Under the mattress of a crib lies a stiff floor. It rests loosely on a loop of 12 mm steel tube, whose middle line measures 453 x 820 mm with 155 mm corners, centred on the crib.

The cot around it is a cloth bag, 467 x 854 mm inside with 162 mm corners. It can swing and tilt between two carriages, whose faces stand 431 mm from the centre at either end, and the floor must not knock against them. The steepest tilt, 2.5 degrees, carries the floor 13 mm towards one of them. A thin foam mattress lies on top, so the surface has to be flat and free of gaps.

The child weighs up to 9 kg, 90 N, and lies along the middle over about 300 mm. The room is dry. Parents lift the floor out when they wash the cloth. The crib has a strict weight limit and a low price. One per crib, 50,000 a year.

A flat sheet on a tube loop needs no ribs, so board cut from stock will do: 6 mm birch plywood, routed, with its face grain across the crib.

The load spans 453 mm between the tubes. Taking only the 300 mm under the child as a beam, the stress is 90 x 453 / 4 / 1800 = 5.7 MPa, about a tenth of what birch plywood usually bears along its face grain. Stiffness decides the material. With the plywood at about 12,000 MPa along the grain, the same strip sags 90 x 453³ / (48 x 12000 x 5400) = 2.7 mm in the middle. MDF of the same thickness, at about 2700 MPa, would sag 12 mm. The sheet beyond the strip may halve that, but MDF creeps under a sleeping child, so it would not keep the surface flat. The plywood weighs no more than MDF, but costs more.

The outline is 465 x 832 mm with 161 mm corners. That puts its edge flush with the outside of the tube all round, so the tube supports it to the rim and nothing overhangs to tip up. Across the crib it nearly fills the bag. Lengthwise it stops 15 mm short of the carriages, which leaves room for the cot to swing. The large corner radius follows the cloth and has no points to wear through it.

The part in CadQuery (millimetres):

```python
"""Board."""

import cadquery as cq

RIM_W = 523
RIM_L = 910
RIM_R = 190
RIM = (20, 35, 6)
CY = RIM_L / 2 - RIM_R
CLOTH = 1
PAD = 5
PAD_IN = RIM[0] + CLOTH
COT_IN = PAD_IN + PAD
BOARD_T = 6  # birch plywood, face grain along x, across the crib
BED_IN = COT_IN + 3
FLOOR_CY = CY - 10  # the tube loop and the board stop short of the bag's ends, so that they clear the carriages when the cot swings or tilts


def shrunk(size, wall):
    return size[0] - 2 * wall, size[1] - 2 * wall, max(size[2] - wall, 1)


def plan(inset):
    return shrunk((RIM_W, RIM_L, RIM_R), inset)


def floor_plan(inset):
    w, _, r = plan(inset)
    return w, 2 * (FLOOR_CY + r), r


width, length, radius = floor_plan(BED_IN)

result = (
    cq.Workplane("XY")
    .box(width, length, BOARD_T, centered=(True, True, False))
    .edges("|Z")
    .fillet(radius)
)
```
